At the rear of our robot, one bracket carries everything that the charging dock and the user touch.

Datum: top of the chassis plate, on the centreline; x to the robot's left. All rear-side units seat on one upright plane, 14 mm inside the rear cover's face.
- Contact block, plastic, 90 x 56 mm, centred 50 mm up, with M4 threads at x ±37. Four live screws with 7 mm nuts stick out of its back at x ±16, 36 and 64 mm up.
- At 110 mm up: switch M19 at x -30, beacon receiver M12 at 0, charging socket M16 at +30.
- On the front side, 86 mm up: diode module with M3 threads at x ±15.

The chassis plate may be drilled, and is reached from below. Room: 110 mm wide, 150 mm high, 50 mm deep from the cover's face.

Loads: 100 N from the dock on the block, and a 50 N thumb on any control. Make 200 a year.

Everything seats on one plane above a flat plate, so an L of bent sheet does the job without tooling. I use 5052-H32, which bends well, and anodise it.

The live nuts must not touch metal. A 56 x 50 mm window behind the block clears them, and leaves a 19 mm leg on each side.

Those legs decide the thickness. The switch sits nearly over one leg, 85 mm above the window's lower edge. If that leg takes the whole thumb push, 3 mm sheet sees 50 x 85 / (19 x 3² / 6) = 149 MPa, below the alloy's yield of about 190 MPa. Sheet of 2 mm would see 335 MPa and bend. The dock's push acts only 25 mm above that edge and gives 44 MPa.

The bracket is 94 mm wide and 130 mm high, with a 26 mm foot and a 3 mm inside bend radius. Two pressed-in M4 nuts in the foot take screws from below, so no spanner is needed behind the cover.

CAD program (FreeCAD, mm):

```python
"""Dock bracket. z counts from the floor, so the brief's datum lies at z = 90; y counts rearward from the robot's middle, and the rear cover's face is at y = 225."""

import math

import FreeCAD as App
import Part
from FreeCAD import Vector

SIDES = (-1, 1)
CLEAR = {3: 3.4, 4: 4.5, 5: 5.5, 6: 6.6, 8: 9}  # clearance holes, ISO 273 medium
CLINCH_HOLE = {3: 4.2, 4: 5.4}
HALF_D = 225  # depth
PLATE = 5
CHASSIS_Z = 85  # underside of the chassis plate, above the floor
CHASSIS_TOP = CHASSIS_Z + PLATE
DOCK, DOCK_Z, DOCK_SCREW_X, DOCK_FOOT = (90, 56, 14), 140, 37, (30, 195)
DOCK_WALL, DOCK_SHEET, SWITCH_Z = HALF_D - DOCK[2], 3, 200
DOCK_ROW = {"switch": (-30, 19), "beacon": (0, 12), "charger": (30, 16)}  # x, thread
DIODES_Z = 176
DIODES_SCREW_X = 15


def level(z):
    return App.Placement(Vector(0, 0, z), App.Rotation())


def facing_front(y):
    """Local axes x and z; the normal points to the front."""
    return App.Placement(Vector(0, y, 0), App.Rotation(Vector(1, 0, 0), 90))


def holes(plane, points, d, depth):
    return [Part.makeCylinder(d / 2, depth, Vector(u, v, 0)).transformed(plane.toMatrix()) for u, v in points]


def windows(plane, points, size, r, depth):
    cutters = []
    for u, v in points:
        box = Part.makeBox(size[0], size[1], depth, Vector(u - size[0] / 2, v - size[1] / 2, 0))
        corners = [e for e in box.Edges if e.BoundBox.ZLength > depth / 2]
        cutters.append(box.makeFillet(r, corners).transformed(plane.toMatrix()))
    return cutters


def folded(x, path, t, width, r):
    """Sheet with one square bend, from a foot along +y to a wall along +z: path is its outer face, as (y, z)."""
    (y0, z0), (y1, _), (_, z1) = path
    cy, cz = y1 - t - r, z0 + t + r  # centre of the bend

    def at(y, z):
        return Vector(x, y, z)

    def bend(radius):
        k = radius * math.sqrt(0.5)
        return Part.Arc(at(cy, cz - radius), at(cy + k, cz - k), at(cy + radius, cz)).toShape()

    profile = Part.Wire([
        Part.LineSegment(at(y0, z0), at(cy, z0)).toShape(),
        bend(r + t),
        Part.LineSegment(at(y1, cz), at(y1, z1)).toShape(),
        Part.LineSegment(at(y1, z1), at(y1 - t, z1)).toShape(),
        Part.LineSegment(at(y1 - t, z1), at(y1 - t, cz)).toShape(),
        bend(r),
        Part.LineSegment(at(cy, z0 + t), at(y0, z0 + t)).toShape(),
        Part.LineSegment(at(y0, z0 + t), at(y0, z0)).toShape(),
    ])
    return Part.Face(profile).extrude(Vector(width, 0, 0))


DOCK_FOOT_HOLES = [(s * DOCK_FOOT[0], DOCK_FOOT[1]) for s in SIDES]
DOCK_HOLES = [(s * DOCK_SCREW_X, DOCK_Z) for s in SIDES]
DIODES_HOLES = [(s * DIODES_SCREW_X, DIODES_Z) for s in SIDES]

half = DOCK[0] / 2 + 2
bracket = folded(-half, [(DOCK_FOOT[1] - 10, CHASSIS_TOP), (DOCK_WALL, CHASSIS_TOP), (DOCK_WALL, SWITCH_Z + 20)], DOCK_SHEET, 2 * half, r=DOCK_SHEET)
cutters = holes(level(CHASSIS_TOP), DOCK_FOOT_HOLES, CLINCH_HOLE[4], DOCK_SHEET)
cutters += holes(facing_front(DOCK_WALL), DOCK_HOLES, CLEAR[4], DOCK_SHEET)
cutters += holes(facing_front(DOCK_WALL), DIODES_HOLES, CLEAR[3], DOCK_SHEET)
for x, d in DOCK_ROW.values():
    cutters += holes(facing_front(DOCK_WALL), [(x, SWITCH_Z)], d + 0.3, DOCK_SHEET)
cutters += windows(facing_front(DOCK_WALL), [(0, DOCK_Z)], (56, 50), 4, DOCK_SHEET)

result = bracket.cut(cutters)
Part.show(result)
```
